This piece joins a plasma block to a KF40 gas connection and carries the block's cooling tubes. Datum is the port's axis on the outer face; y runs along the tubes. The KF40 clamp sits on a face 76 mm across, sunk 1 mm below the outer face. From there it needs a 41.2 x 2.5 mm recess and six M5 on 62 mm, with screws entering 6.5 mm.

Inside, a liner with an M30 x 1 thread and a 41 x 2 mm flange forms the recess's floor. Two 9.53 mm copper tubes run at x = ±22, 12 mm deep. Tees of 15 mm diameter sit on them at y = -30.5 and reach from 5 to 27 mm deep; from each, a 9.53 mm tube runs down the block's back. The block's flat top, below, takes M5 screws at x = ±44.5, y = -25.5, 0, 20 and 45.5. Fittings are soldered to the tubes' far ends, and a plate on each end face takes two M4 screws at x = ±41. The joint holds vacuum; 800 plates a year.

Vacuum faces, threads and crossing bores in one piece call for milling from 6061-T6 plate. It is left bare, because the liner takes the direct gas stream.

The plate is 32 mm thick, so the tees, which end 27 mm deep, stay inside it. They slide into pockets open at the end and from below; matching pockets at the other end give room to solder the fittings. A face groove 1.95 deep squeezes a 2.5 mm O-ring by 22% against the block.

The tubes are set in heat-conducting epoxy in 9.8 mm bores, with at least 1.7 mm of metal between these and the vacuum. The tight spot is above them: a KF40 screw that enters 6.5 mm stops 0.3 mm from the copper, or 0.2 mm if the tube lies high in its bore, and four of the six drilled holes open into the tube bores. These lie outside the vacuum seal. Longer screws must not be used. Greased M5 screws, 6.5 mm deep, plug the four open holes before the epoxy is injected; without them it could set in the threads and stop the KF40 screws short. Once it has set, they come out and the grease is wiped off.

The model, in FreeCAD:

```python
"""Port plate."""

import math

import FreeCAD as App
import Part
from FreeCAD import Vector

CLEAR = {3: 3.4, 4: 4.5, 5: 5.5, 6: 6.6}
PLATE_W, PLATE_L, PLATE_T, PLATE_R, PLATE_EDGE = 101.6, 98, 32, 1.5, 0.4
PORT_Y, PLATE_OFF = 37.5, 10
FACE_D, FACE_DEPTH = 76, 1
KF_D, KF_DEPTH, KF_CIRCLE, KF_THREAD, KF_MOUTH = 41.2, 2.5, 62, 7, 6.4  # KF40 bulkhead port, ISO 2861: six M5, which may enter 6.5; the copper tubes lie below
KF_HOLES = [(KF_CIRCLE / 2 * math.cos(math.radians(a)), KF_CIRCLE / 2 * math.sin(math.radians(a))) for a in range(30, 390, 60)]
PLATE_SCREWS = [(x, PLATE_OFF + y) for x in (-44.5, 44.5) for y in (-35.5, -10, 10, 35.5)]
CBORE_D, CBORE_DEPTH = 9.5, 6
RING_T = 2
RING_M = 30
RING_PITCH = 1
RING_THREAD = 9
RING_SEAT = FACE_DEPTH + KF_DEPTH + RING_T
TUBE_X = 22
TUBE_DEPTH = 12
TUBE_BORE = 9.8
TEE_D = 15
TEE_TOP = 7
TEE_PLAY = 0.5
EDGE_SCREW_X = 41
EDGE_THREAD = 7.5
BACK, HEAD_Y = 68, PLATE_OFF + PLATE_L / 2 - PORT_Y
TEE_INSET, TEE_POCKET = PLATE_L - HEAD_Y - BACK, PLATE_T - TUBE_DEPTH + TEE_TOP + TEE_PLAY
GROOVE_W = 3.4
GROOVE_DEPTH = 1.95
SEAL_D = 36
DOWN = Vector(0, 0, -1)


def ring(outer, inner, length):
    return Part.makeCylinder(outer / 2, length).cut(Part.makeCylinder(inner / 2, length))


def tapped(size, core, thread, spare):
    """What drill and tap take out under z = 0."""
    tap = Part.makeCylinder(size / 2, thread, Vector(0, 0, 0), DOWN)
    drill = Part.makeCylinder(core / 2, thread + spare, Vector(0, 0, 0), DOWN)
    tip = Part.makeCone(core / 2, 0, 0.3 * core, Vector(0, 0, -thread - spare), DOWN)
    return tap.multiFuse([drill, tip]).removeSplitter()


def slot(length, width, height):
    """Upright slot along y, with length between the centres of its ends."""
    y, r = length / 2, width / 2
    outline = [
        Part.LineSegment(Vector(r, -y, 0), Vector(r, y, 0)),
        Part.Arc(Vector(r, y, 0), Vector(0, y + r, 0), Vector(-r, y, 0)),
        Part.LineSegment(Vector(-r, y, 0), Vector(-r, -y, 0)),
        Part.Arc(Vector(-r, -y, 0), Vector(0, -y - r, 0), Vector(r, -y, 0)),
    ]
    return Part.Face(Part.Wire([c.toShape() for c in outline])).extrude(Vector(0, 0, height))


TO_REAR, TO_FRONT = App.Rotation(Vector(1, 0, 0), 90), App.Rotation(Vector(1, 0, 0), -90)
PLATE_ENDS = [
    App.Placement(Vector(0, PLATE_OFF + PLATE_L / 2, -TUBE_DEPTH), TO_FRONT),
    App.Placement(Vector(0, PLATE_OFF - PLATE_L / 2, -TUBE_DEPTH), TO_REAR),
]
TAP_DRILL = {3: 2.5, 4: 3.3, 5: 4.2, 6: 5, 8: 6.8}

part = Part.makeBox(PLATE_W, PLATE_L, PLATE_T, Vector(-PLATE_W / 2, PLATE_OFF - PLATE_L / 2, -PLATE_T))
part = part.makeFillet(PLATE_R, [e for e in part.Edges if abs(e.CenterOfMass.z + PLATE_T / 2) < 0.01])
part = part.makeChamfer(PLATE_EDGE, [e for e in part.Edges if abs(e.CenterOfMass.z) < 0.01])

cuts = [
    Part.makeCylinder(FACE_D / 2, FACE_DEPTH, Vector(0, 0, 0), DOWN),
    Part.makeCylinder(KF_D / 2, RING_SEAT, Vector(0, 0, 0), DOWN),
    Part.makeCylinder(RING_M / 2, RING_SEAT + RING_THREAD + 2, Vector(0, 0, 0), DOWN),
    Part.makeCylinder((RING_M - RING_PITCH) / 2, PLATE_T, Vector(0, 0, 0), DOWN),
]
# Four of these open into the tube bores: greased M5 screws, 6.5 deep, plug them until the epoxy has set
for x, y in KF_HOLES:
    p = Vector(x, y, -FACE_DEPTH)
    cuts.append(tapped(5, TAP_DRILL[5], KF_THREAD, 1.3).translated(p))
    cuts.append(Part.makeCone(KF_MOUTH / 2, 0, KF_MOUTH / 2, p, DOWN))
for x, y in PLATE_SCREWS:
    cuts.append(Part.makeCylinder(CBORE_D / 2, CBORE_DEPTH, Vector(x, y, 0), DOWN))
    cuts.append(Part.makeCylinder(CLEAR[5] / 2, PLATE_T, Vector(x, y, 0), DOWN))
cuts.append(ring(SEAL_D + 2 * GROOVE_W, SEAL_D, GROOVE_DEPTH).translated(Vector(0, 0, -PLATE_T)))
for x in (-TUBE_X, TUBE_X):
    cuts.append(Part.makeCylinder(TUBE_BORE / 2, PLATE_L, Vector(x, PLATE_OFF - PLATE_L / 2, -TUBE_DEPTH), Vector(0, 1, 0)))
# Pockets behind the edge plates: for the tees at one end, and to solder the fittings at the other
for x in (-TUBE_X, TUBE_X):
    for y in (PLATE_OFF - PLATE_L / 2, PLATE_OFF + PLATE_L / 2):
        cuts.append(slot(2 * TEE_INSET, TEE_D + 2 * TEE_PLAY, TEE_POCKET).translated(Vector(x, y, -PLATE_T)))
for end in PLATE_ENDS:
    for x in (-EDGE_SCREW_X, EDGE_SCREW_X):
        place = end * App.Placement(Vector(x, 0, 0), App.Rotation())
        cuts.append(tapped(4, TAP_DRILL[4], EDGE_THREAD, 1.3).transformed(place.toMatrix()))

for tool in cuts:
    part = part.cut(tool)

result = part.removeSplitter()
Part.show(result)
```
